Four short posts stand on the floor plate of a mobile robot and carry the shelf, deck and arm above. Forty are needed a year. Measure from the post's axis, with z = 0 on the floor plate.

- Floor plate: an M6 screw on the axis reaches 12 mm up into the post.
- Shelf: its underside lies at z = 94. An M6 screw on the axis reaches 10 mm down.
- Side panel: its inner face is 10 mm from the axis in y. An M5 screw at z = 75 reaches 8 mm in.
- Sheet upright: it lies 10 mm from the axis in x. An M3 screw at z = 67 reaches 6 mm in.
- Panel and upright change sides from corner to corner; one post should fit all four.
- Load: 600 N down or 300 N up. Dry indoor air.

Panel and upright both lie 10 mm from the axis, so a 20 mm square bar meets them without any milling. I saw it to 94 mm and drill it in a jig. Aluminium is ample: 600 N on 400 mm² is 1.5 MPa.

The M5 and M3 threads run right through. A screw can then enter from either side, and the same post serves every corner.

The end threads are M6, 14 mm long at the foot and 11.8 mm at the top. The top one is the tight spot. With its run-out and drill point the hole ends at z = 77.7, just above the M5 cross hole, whose upper edge is at 77.5. The screw needs only 10 mm, so nothing is lost. The M3 hole lies 8 mm below the M5 one, which leaves 4 mm of metal between them.

CAD program (build123d, mm):

```python
"""Lower post."""

from typing import NamedTuple
from build123d import *

SLOT_Z = (182, 218)
CHASSIS_Z, CHASSIS_T = 116, 8
CHASSIS_TOP = CHASSIS_Z + CHASSIS_T
BAR = (30, 20)  # only the 20 is used here: the post is square
LOWER_POST_SCREW_Z = 199
SLOT_FLOOR_SCREW_Z = 191
PITCH = {2: 0.4, 2.5: 0.45, 3: 0.5, 4: 0.7, 5: 0.8, 6: 1, 8: 1.25, 10: 1.5}
UP, DOWN = (0, 0, 1), (0, 0, -1)
ON_FLOOR = (Align.CENTER, Align.CENTER, Align.MIN)


class Bore(NamedTuple):
    """A drilled hole: its mouth, direction, diameter and depth, and its thread's length, countersink, reamed size or fine pitch."""
    at: tuple
    along: tuple
    d: float
    depth: float
    thread: float = 0
    sink: float = 0
    reamed: bool = False
    blind: bool = False
    fine: float = 0

    @property
    def pitch(self):
        return self.fine or PITCH[self.d]


def tapped(at, along, m, length, through=False):
    return Bore(tuple(at), tuple(along), m, length if through else length + 3 * PITCH[m], thread=length)


def drill(holes):
    """Cuts the holes from the part that is being built."""
    tools = []
    for hole in holes:
        mouth, r = Plane(hole.at, z_dir=hole.along), hole.d / 2
        if 0 < hole.thread < hole.depth:
            core = r - hole.pitch / 2
            outline = [(r, -0.5), (r, hole.thread), (core, hole.thread), (core, hole.depth), (0, hole.depth + 0.6 * core)]
        elif hole.sink:
            outline = [(hole.sink / 2, -0.5), (hole.sink / 2, 0), (r, hole.sink / 2 - r), (r, hole.depth), (0, hole.depth)]
        else:
            outline = [(r, -0.5), (r, hole.depth), (0, hole.depth + 0.6 * r * hole.blind)]
        section = Face(Wire.make_polygon([(x, 0, z) for x, z in [(0, -0.5), *outline]]))
        tools.append(mouth.location * Solid.revolve(section, 360, Axis.Z))
    add(tools, mode=Mode.SUBTRACT)


LOWER_POST_L = SLOT_Z[1] - CHASSIS_TOP
LOWER_POST_HOLES = [tapped((0, 0, 0), UP, 6, 14), tapped((0, 0, LOWER_POST_L), DOWN, 6, 11.8),
                    tapped((0, -BAR[1] / 2, LOWER_POST_SCREW_Z - CHASSIS_TOP), (0, 1, 0), 5, BAR[1], through=True),
                    tapped((-BAR[1] / 2, 0, SLOT_FLOOR_SCREW_Z - CHASSIS_TOP), (1, 0, 0), 3, BAR[1], through=True)]
width = BAR[1]
depth = BAR[1]
length = LOWER_POST_L
holes = LOWER_POST_HOLES

with BuildPart() as piece:
    Box(width, depth, length, align=ON_FLOOR)
    drill(holes)

result = piece.part
```
